- Hangs under a robot's carriage and meets a polyurethane buffer at the end of travel; one dog for each end.
- Datum: the carriage's underside, midway between two 9 mm holes that lie 20 mm apart across the travel. The holes are counterbored from above and leave 18 mm under the screw heads.
- Buffer: its axis runs along the travel, 20 mm below the underside and on the middle line; its tip is 12 mm across.
- Load: 5 kN from the buffer at full squeeze.
- Room: 40 mm downward; 27 mm sideways to a guide block; 15 mm along the travel to a turning pinion.
- Oily dust, no paint shop.
- 800 a year.

This is a block that gets pushed at its lower half, so what matters is how it sits on its seat. The buffer's 5 kN acts 20 mm below the carriage and tries to tip the dog about its edge. At 22 mm thick, the screws lie 11 mm from that edge and share 5 × 20/11 = 9 kN, about 4.5 kN each, which M8 screws carry easily. The face still clears the pinion by 4 mm.

I saw it from S235 flat bar, 40 mm wide and 32 mm high. The height puts 12 mm of steel below the buffer's axis, so the whole tip lands on the face. Two M8 threads, 20 mm deep, go in from the top and end inside the block. Zinc plating protects it.

CAD program (CadQuery, mm):

```python
"""Traverse dog."""

import math
import cadquery as cq

PITCH = {3: 0.5, 4: 0.7, 5: 0.8, 6: 1, 8: 1.25, 10: 1.5, 12: 1.75}  # ISO metric coarse
Z_DOG_T = 22
Z_DOG_H = 32
Z_DOG_BOLTS = 10


def tap(d, depth):
    """A blind thread, with three pitches of core hole under it."""
    core = round((d - PITCH[d]) * 10 + 0.01) / 10
    bottom = depth + 3 * PITCH[d]
    tip = core / 2 * math.tan(math.radians(20))
    return (
        cq.Workplane("XZ")
        .polyline([
            (0, 0),
            (d / 2, 0),
            (d / 2, -depth),
            (core / 2, -depth),
            (core / 2, -bottom),
            (0, -bottom - tip),
        ])
        .close()
        .revolve(360, (0, 0), (0, 1))
    )


result = cq.Workplane("XY", origin=(0, 0, -Z_DOG_H)).box(
    40, Z_DOG_T, Z_DOG_H, centered=(True, True, False)
)
for x in (-Z_DOG_BOLTS, Z_DOG_BOLTS):
    result = result.cut(tap(8, 20).translate((x, 0, 0)))
```
